Design the piece that joins a motor's magnet ring to its shaft, inside a walking robot's joint.

- Quantity: 1,500 a year.
- Motion: up to 2,350 rpm, speeding up and reversing at every step; 7 N m peak.
- Datum: the joint's output face. Depths run back from it.
- Magnet ring: bore 70, outside 78.8, depth 33 to 52. It comes on from the front.
- Shaft: knurled steel seat of 18.54 at depth 44 to 49, with a 19.5 collar behind it. The hub comes on from the front.
- In front stands the fixed reducer casing: 78 in diameter back to depth 32.5, and 65 back to depth 43.
- Behind stands a fixed bearing boss, 31 in diameter, from depth 50.5. Motor leads cross behind the magnets from depth 54.

The reducer casing reaches into the magnet ring, so the hub has to be a drum round it: a thin rim, and one web at the shaft seat.

The rim is 69.94 outside, which leaves 0.06 for retaining compound under the magnets, and 66 inside, which clears the casing by 0.5. That makes a wall of 2 mm. The bond is hardly loaded: 7 N m at 35 mm is 200 N, over 4,180 mm², or 0.05 MPa. A lip of 73 at the rear locates the magnets. It ends at depth 53.5, 0.5 short of the leads.

The web fills the 5 mm seat. It clears the casing by 1 mm in front and the bearing boss by 1.5 behind. Its 18.5 bore is pressed onto the shaft's knurl, which still holds it when the aluminium is warm and grips less.

The rotor reverses at every step, so I want little inertia: 7075 has about a third of steel's density and is strong enough for the press fit. Every surface is round, so it is turned.

The model, in FreeCAD:

```python
"""Medium rotor hub."""

import FreeCAD as App
import Part
from FreeCAD import Vector

BOND = 0.06  # room for retaining compound
EDGE = 0.4  # lead-in and broken edge of turned pieces

# places along the axis are depths behind the unit's output face
motor_bore = 70
stack = 15
stack_at = 35
web_thickness = 5
board_at = 63.5
bearing_bore = 17  # 6803


def turn(profile, edge=EDGE):
    """Revolves a profile of (diameter, z) about z. Square outside corners get a chamfer."""
    points = [Vector(d / 2, 0, z) for d, z in profile]
    hand = sum(a.cross(b).y for a, b in zip(points, points[1:] + points[:1]))
    corners = []
    for k, p in enumerate(points):
        a, b = points[k - 1] - p, points[(k + 1) % len(points)] - p
        if b.cross(a).y * hand > 0:
            corners += [p + w * (edge / w.Length) for w in (a, b)]
        else:
            corners.append(p)
    face = Part.Face(Part.makePolygon(corners + corners[:1]))
    return face.revolve(Vector(0, 0, 0), Vector(0, 0, 1), 360)


def deep(*profile):
    """A profile given in depths behind a unit's output face."""
    return [(d, -depth) for d, depth in profile]


front, back = stack_at - 2, stack_at + stack + 2
bore = bearing_bore + 1.5

# From and to depth. It is knurled: warm aluminium would let go of a plain seat.
rear_bearing_at = board_at - 13
web = rear_bearing_at - 1.5
start = web - web_thickness

seat, hollow = motor_bore - BOND, motor_bore - 4
end = back + 1.5
rear = [(hollow, end), (hollow, web)]
nose = [(hollow, start), (hollow, front)]

result = turn(deep((seat, front), (seat, back), (motor_bore + 3, back), (motor_bore + 3, end), *rear, (bore, web), (bore, start), *nose))
Part.show(result)
```
